- The moving table of a guided air cylinder; bears 400 N in any direction and takes 491 N of thrust.
- Datum: bore axis, x 0 at the middle.
- Rods: 8 diameter, at y ±23, z -7; the barrel reaches y ±24.2.
- Four shoes, 43 long, at x ±30. Each needs a channel tapering 6° a side, 13.6 high at y 35.6 and narrowing toward the rod. Screws from outside adjust it: M4 at 13 each side of its middle, an M5 pull screw between.
- Piston head to clear: 33.6 wide, top at z 34.
- Drive plug from above: 50 diameter, 6 thick, 22 hub, four M4 screws on a 40 circle, 34° either side of the x axis.
- Load: eight M6, at 90 and 50 along by 50 across; 6 mm dowels at x ±34.
- On each end: two shoe retainers, each on an M3 screw at y ±38.9, z -7; an M5 thread for a stop at y 0, z 42.
- Fixed clamps reach z -18.8.
- Room: 118 long, 95 wide, up to z 58.
- 2,000 a year.

Everything but the holes and the plug's seat runs straight through, so the carriage is a 6063 extrusion, sawn to 106 mm, milled, drilled in a jig and anodised black. The tapered channels come with the section and need no cutter.

It is an upside-down U. The beam is 14 mm thick, from z 35 to 49: 1 mm clear of the piston's head. The M6 threads, 10 mm deep, stand over the legs. The plug drops into a 6 mm seat, leaving 7.7 mm below it for the M4 threads.

The legs are over 9 mm thick at the waist and widen to 85 mm over the channels. The 6.9 mm wall behind each channel carries the adjusting threads. They end at z -18, 0.8 mm above the clamps.

The table's middle, 38 mm wide, lies 0.3 mm low, so a load sits on two outer lands and never on the plug. Small holes in the flanks let oil in between the shoes.

The model, in FreeCAD:

```python
"""Carriage."""

import math

import FreeCAD as App
import Part
from FreeCAD import Vector

TABLE_Z = 49
LEAD = 0.5  # lead-in chamfers
TAP_DRILL = {3: 2.5, 4: 3.3, 5: 4.2, 6: 5, 8: 6.8}
PITCH = {3: 0.5, 4: 0.7, 5: 0.8, 6: 1, 8: 1.25}
CLEARANCE = {3: 3.4, 4: 4.5, 5: 5.5, 6: 6.6, 8: 9}
ROD_Z = -7
CARRIAGE_L, CARRIAGE_W, TABLE_W, WAIST_W = 106, 85, 75, 64
BEAM_Z, LEG_Z, LEG_INNER_Y = 35, -18, 25
RELIEF_W, RELIEF_Z = 38, TABLE_Z - 0.3
CHANNEL_Y, CHANNEL_H, CHANNEL_TAPER = 35.6, 13.6, 6  # a dovetail that narrows toward the rod
CHANNEL_MOUTH = CHANNEL_H - 2 * (CHANNEL_Y - LEG_INNER_Y) * math.tan(math.radians(CHANNEL_TAPER))
TABLE_SPANS, TABLE_SPAN_Y = (90, 50), 50  # eight M6 holes for the load
TABLE_HOLES = [(s * span / 2, t * TABLE_SPAN_Y / 2) for t in (1, -1) for span in TABLE_SPANS for s in (1, -1)]
TABLE_THREAD = 10
DOWEL_X, DOWEL_D, DOWEL_DEPTH = 34, 6, 6  # two holes that locate the load
LINE_Y, LINE_DEPTH = 30, 0.4  # fine grooves along the table: its middle, and one each side
STOP_HOLE_Z, STOP_THREAD = 42, 10
SHOE_X = 30
SET_SCREW_X = 13
OIL_D, OIL_Z = 3, -11.5
RETAINER_SCREW_Y, RETAINER_THREAD = 38.9, 6
PLUG_D = 50
PLUG_T = 6
PLUG_Z = RELIEF_Z - PLUG_T
PLUG_PCD, PLUG_ANGLE = 40, 34
PLUG_SCREWS = [(s * PLUG_PCD / 2 * math.cos(math.radians(PLUG_ANGLE)), t * PLUG_PCD / 2 * math.sin(math.radians(PLUG_ANGLE))) for s in (1, -1) for t in (1, -1)]
HUB_HOLE_D = 22.5


def outline(corners):
    """A flat face through corners (u, v, radius); its u and v are y and z."""
    points = [Vector(0, u, v) for u, v, r in corners]
    bends = []
    for i, (u, v, r) in enumerate(corners):
        p = points[i]
        if not r:
            bends.append((p, p, p))
            continue
        back = (points[i - 1] - p).normalize()
        ahead = (points[(i + 1) % len(points)] - p).normalize()
        half_angle = back.getAngle(ahead) / 2
        inward = (back + ahead).normalize()
        setback = r / math.tan(half_angle)
        bends.append((p + back * setback, p + inward * (r / math.sin(half_angle) - r), p + ahead * setback))
    edges = []
    for i, (start, middle, end) in enumerate(bends):
        if corners[i][2]:
            edges.append(Part.Arc(start, middle, end).toShape())
        following = bends[(i + 1) % len(bends)][0]
        if end.distanceToPoint(following) > 1e-6:
            edges.append(Part.LineSegment(end, following).toShape())
    return Part.Face(Part.Wire(edges))


def symmetric(half):
    """The face of which half is the right side."""
    return outline([*half, *((-u, v, r) for u, v, r in reversed(half) if u)])


def hole(piece, at, along, *steps, point=None):
    """Cuts a stepped hole into the piece; steps are (diameter, depth), and point is the last drill's angle."""
    at, along = Vector(*at), Vector(*along)
    for diameter, depth in steps:
        piece = piece.cut(Part.makeCylinder(diameter / 2, depth, at, along))
    if point:
        tip = diameter / 2 / math.tan(math.radians(point / 2))
        piece = piece.cut(Part.makeCone(diameter / 2, 0, tip, at + along * depth, along))
    return piece


def tapped(size, depth):
    """The steps of a blind thread: the drill goes three pitches further than the tap."""
    return (size, depth), (TAP_DRILL[size], depth + 3 * PITCH[size])


def carriage_section(table_z=TABLE_Z):
    low, high = ROD_Z - CHANNEL_H / 2, ROD_Z + CHANNEL_H / 2
    line_z = TABLE_Z - LINE_DEPTH
    return symmetric([(0, RELIEF_Z - LINE_DEPTH, 0), (LINE_DEPTH, RELIEF_Z, 0), (RELIEF_W / 2 - 1, RELIEF_Z, 0), (RELIEF_W / 2, table_z, 0),
                      (LINE_Y - table_z + line_z, table_z, 0), (LINE_Y, line_z, 0), (LINE_Y + table_z - line_z, table_z, 0), (TABLE_W / 2, table_z, 1), (TABLE_W / 2, 43.5, 1.5),
                      (WAIST_W / 2, 37.5, 8), (WAIST_W / 2, 10.5, 6), (CARRIAGE_W / 2, 4.5, 1.5), (CARRIAGE_W / 2, LEG_Z, 3),
                      (LEG_INNER_Y, LEG_Z, 0.5), (LEG_INNER_Y, ROD_Z - CHANNEL_MOUTH / 2, 0.4), (CHANNEL_Y, low, 0.4),
                      (CHANNEL_Y, high, 0.4), (LEG_INNER_Y, ROD_Z + CHANNEL_MOUTH / 2, 0.4), (23.8, 1, 0.5), (23.5, 5, 5), (18.6, BEAM_Z, 1.5)])


section = carriage_section()
section.translate(Vector(-CARRIAGE_L / 2, 0, 0))
carriage = section.extrude(Vector(CARRIAGE_L, 0, 0))
down = (0, 0, -1)
carriage = hole(carriage, (0, 0, TABLE_Z), down, (PLUG_D, TABLE_Z - PLUG_Z), (HUB_HOLE_D, TABLE_Z - BEAM_Z))
carriage = carriage.cut(Part.makeCone(PLUG_D / 2, PLUG_D / 2 + 2 * LEAD, 2 * LEAD, Vector(0, 0, RELIEF_Z - LEAD)))
for x, y in PLUG_SCREWS:
    carriage = hole(carriage, (x, y, PLUG_Z), down, (4, PLUG_Z - BEAM_Z))
for x, y in TABLE_HOLES:
    carriage = hole(carriage, (x, y, TABLE_Z), down, *tapped(6, TABLE_THREAD))
wall = CARRIAGE_W / 2 - CHANNEL_Y
for way in (1, -1):
    carriage = hole(carriage, (way * DOWEL_X, 0, TABLE_Z), down, (DOWEL_D, DOWEL_DEPTH), (DOWEL_D - 0.2, DOWEL_DEPTH + 1), point=140)
    carriage = hole(carriage, (way * CARRIAGE_L / 2, 0, STOP_HOLE_Z), (-way, 0, 0), *tapped(5, STOP_THREAD))
    carriage = hole(carriage, (0, way * CARRIAGE_W / 2, OIL_Z), (0, -way, 0), (OIL_D, wall))
    for side in (1, -1):
        carriage = hole(carriage, (way * CARRIAGE_L / 2, side * RETAINER_SCREW_Y, ROD_Z), (-way, 0, 0), (3, RETAINER_THREAD), (TAP_DRILL[3], RETAINER_THREAD + 2 * PITCH[3]))
        for offset, diameter in ((-SET_SCREW_X, 4), (0, CLEARANCE[5]), (SET_SCREW_X, 4)):
            carriage = hole(carriage, (way * SHOE_X + offset, side * CARRIAGE_W / 2, ROD_Z), (0, -side, 0), (diameter, wall))

result = carriage.removeSplitter()
Part.show(result)
```
